A servo's lead leaves through a notch in the end wall of its bottom cover, and this piece seals it there. Datum: the lead's centre at the wall's outer face, x outward, z up.
- Three cores side by side, 1.3 mm across, 1.9 apart.
- The notch is open at the top, at z 2: 7 wide there, 3.5 deep, sides leaning in 4°, lower corners 0.8. The wall is 1.7 thick down to z 0.5; below that its outer face steps back 0.15 and leans in 3°, which leaves 1.5 at the notch's floor.
- A flat metal case closes the notch from above. A gasket cord, 1 high, runs round that seam in a groove 0.8 wide and 0.75 deep, centred at x -0.9, and must not be interrupted.
- Splash-proof; the lead gets tugged and bent.
- Dropped in by hand, 50,000 a year.

An open notch lets the lead go in sideways, but its seal must then press on all sides. Silicone is soft enough to do that and moulds easily in this shape.

The neck follows the notch but is 0.3 mm larger on the sides and bottom, so it is squeezed when pushed in. Its top is level with the seam, and the gasket's groove, 0.8 × 0.75, runs straight across it so that the cord stays whole.

Flanges 1 mm thick and 8.2 wide stand on both sides of the wall, 1.8 apart. They overlap the notch by 0.6 at each side, and the inner one takes a tug once the cores are bonded in.

The three holes are 1.1 mm, 0.2 under the cores, so they grip. Outside, a sleeve 3.5 long thins from 7 × 3.6 to 6.2 × 2.8, which spreads the bend.

The part in CadQuery (millimetres):

```python
"""Grommet. About the middle of the lead, where it leaves the case along +x."""

from math import radians, tan
import cadquery as cq

CASE_L = 40
BOTTOM_H = 6.5
ROOT_R = 0.4
SEAL_L = 38.2
GROOVE_W = 0.8
GROOVE_DEPTH = 0.75
NOTCH_W, NOTCH_DEPTH, NOTCH_DRAFT, NOTCH_R = 7, 3.5, 4, 0.8
LEAD_PITCH = 1.9
Z_LEAD = 4.5
GROMMET_NECK, GROMMET_FLANGE, GROMMET_W, GROMMET_DROP = 1.8, 1, 8.2, 2.2
GROMMET_SQUEEZE, GROMMET_HOLE = 0.3, 1.1
SLEEVE_L, SLEEVE_ROOT, SLEEVE_TIP = 3.5, (7, 3.6), (6.2, 2.8)


def notch_section(grow=0):
    """The lead's notch in the bottom cover, seen along x, from the height of the seam."""
    top, foot = NOTCH_W / 2 + grow, NOTCH_W / 2 + grow - NOTCH_DEPTH * tan(radians(NOTCH_DRAFT))
    low = -NOTCH_DEPTH - grow
    return (
        cq.Sketch()
        .polygon([(-foot, low), (foot, low), (top, 0), (-top, 0), (-foot, low)])
        .vertices("<Y")
        .fillet(NOTCH_R + grow)
        .reset()
    )


def rounded_rect(width, height, radius):
    return cq.Sketch().rect(width, height).vertices().fillet(radius).reset()


seam = BOTTOM_H - Z_LEAD
neck = (
    cq.Workplane("YZ", origin=(0, 0, seam))
    .placeSketch(notch_section(GROMMET_SQUEEZE))
    .extrude(-GROMMET_NECK)
)
flange = (
    cq.Workplane("YZ", origin=(0, 0, (seam - GROMMET_DROP) / 2))
    .placeSketch(rounded_rect(GROMMET_W, seam + GROMMET_DROP, ROOT_R))
    .extrude(GROMMET_FLANGE)
)

# strain relief
root = rounded_rect(*SLEEVE_ROOT, SLEEVE_ROOT[1] / 3)
tip = rounded_rect(*SLEEVE_TIP, SLEEVE_TIP[1] / 3)
sleeve = (
    cq.Workplane("YZ", origin=(GROMMET_FLANGE, 0, 0))
    .placeSketch(root, tip.moved(cq.Location(cq.Vector(0, 0, SLEEVE_L))))
    .loft(ruled=True)
)

# the seam gasket's groove runs on across the neck
groove = cq.Workplane(origin=(SEAL_L / 2 - CASE_L / 2, 0, seam - GROOVE_DEPTH / 2)).box(
    GROOVE_W, GROMMET_W, GROOVE_DEPTH
)
holes = (
    cq.Workplane("YZ")
    .rarray(LEAD_PITCH, 1, 3, 1)
    .circle(GROMMET_HOLE / 2)
    .extrude(2 * SLEEVE_L, both=True)
)

result = (
    neck.union(flange)
    .union(flange.translate((-GROMMET_NECK - GROMMET_FLANGE, 0, 0)))
    .union(sleeve)
    .cut(groove)
    .cut(holes)
)
```
